Two motor leads, 5.5 and 4 mm thick, leave the closed inside of a robot's elbow through a plain Ø18 hole in its cast floor, with their middles 7 mm apart. The part closes that hole round them against dust and splashes (IP54). The leads don't move in it, but they already have plugs that are larger than the hole's spare room, and it must be possible to change the motor later. It is fitted by hand from inside the elbow. The yearly need is 300.

Plugs on the leads rule out a closed grommet, so each lead hole has a slit, 0.8 mm wide, that runs out to the rim. The leads slip in sideways, and the bush is then pushed into the floor.

It is Ø18.6 in an Ø18 hole. That interference shortens its circumference by π × 0.6 = 1.9 mm, while the two slits together are 1.6 mm wide. Pressing it in therefore closes both slits and makes the bush grip the leads, whose holes are moulded to size at 5.5 and 4 mm.

The bush is 5 mm thick, and its last 2 mm taper to Ø17.4 to start it in the hole. Between the lead holes 2.25 mm of material remains. A soft thermoplastic elastomer seals without glue and comes out again. It is injection-moulded with its slits, in a tool small and simple enough for this volume.

The part in CadQuery (millimetres):

```python
"""J3 lead bush."""

import cadquery as cq

MOTOR_LEAD = 5.5
ENCODER_LEAD = 4
BUSH_GRIP, BUSH_THICK, BUSH_SLIT = 0.6, 5, 0.8  # the bushes seal round the motor leads, which slip in by slits
LEAD3_D = 18
LEADS3_PITCH = 7

hole = LEAD3_D
ways = [(MOTOR_LEAD, 0, -LEADS3_PITCH / 2, -LEAD3_D), (ENCODER_LEAD, 0, LEADS3_PITCH / 2, LEAD3_D)]

r = (hole + BUSH_GRIP) / 2
bush = (
    cq.Workplane("XZ")
    .polyline([(0, 0), (r, 0), (r, BUSH_THICK - 2), (r - BUSH_GRIP, BUSH_THICK), (0, BUSH_THICK)])
    .close()
    .revolve(360, (0, 0, 0), (0, 1, 0))
)
for d, x, y, length in ways:
    line = cq.Workplane("XY").center(x, y).circle(d / 2).extrude(BUSH_THICK)
    slit = cq.Workplane("XY").center(x, y + length / 2).rect(BUSH_SLIT, abs(length)).extrude(BUSH_THICK)
    bush = bush.cut(line).cut(slit)

result = bush
```
